The reel of a back-carried pipe camera turns on an axle, whose front bearing sits in a small box. This part carries the box from the front bar of a welded stainless frame.

- Datum: the bar's crest, in the middle of the frame. X runs along the bar, Y toward the reel.
- Bar: level tube, 22 mm across. An upright tube of 22 mm stands on it at X = 31, with a weld all round.
- Box: flat underside, 44 mm wide, from Y = 15 to 67, with four M4 threads at X = ±14 and Y = 32 and 58. Its height will be matched to this part.
- The frame's depth may be 2.5 mm out either way, and the box must follow along Y.
- Load: 220 N down at Y = 60, five times this bearing's share of the reel's weight, for a pack that is set down hard.
- Outdoors, wet and muddy.
- 500 a year.

The part is a short shelf that hangs out from a tube, so a flat plate welded to the bar's crest is enough. It is laser-cut from 5 mm 304, which welds to the frame and needs no paint.

The neck over the bar is 28 mm wide. That leaves 6 mm to the upright tube, so its weld stays clear. Beyond the bar the plate widens to 44 mm, the width of the box. The plate runs 8 mm past the crest, so that it can be welded on both sides of the contact line.

The neck is the weakest section: 220 N x 60 mm / 117 mm³ = 113 MPa, against about 205 MPa yield.

Four slots of 4.5 x 9.5 mm run along Y. An M4 screw can move 5 mm in them, which covers the frame's error both ways. All corners have a 3 mm radius.

The model, in build123d:

```python
"""Hub plate. Y is measured from the middle of the frame's depth, so the bar's crest lies at Y = -118, Z = 0."""

from build123d import *

FRAME_Y = 118
FRONT_SEAT_Y = -51
HUB_PLATE_T, HUB_PLATE_NECK, HUB_PLATE_LAP, HUB_SLOT = 5, 28, 8, (9.5, 4.5)  # the slots take up 2.5 either way of the frame's depth
BLOCK_W = 44
BOX_L = 52
BOX_SCREWS = (28, 26, 0, 22)
SIDES = (-1, 1)


def grid(width, height, x=0, y=0):
    return [(x + i * width / 2, y + k * height / 2) for i in SIDES for k in SIDES]


across, along, _, middle = BOX_SCREWS
with BuildPart() as plate:
    with BuildSketch() as outline:
        with Locations((0, FRONT_SEAT_Y - middle)):
            Rectangle(BLOCK_W, BOX_L)
        with Locations((0, -FRAME_Y - HUB_PLATE_LAP)):
            Rectangle(HUB_PLATE_NECK, BOX_L, align=(Align.CENTER, Align.MIN))
        fillet(outline.vertices(), 3)
        with Locations(*grid(across, along, y=FRONT_SEAT_Y - middle)):
            SlotOverall(*HUB_SLOT, rotation=90, mode=Mode.SUBTRACT)
    extrude(amount=HUB_PLATE_T)

result = plate.part
```
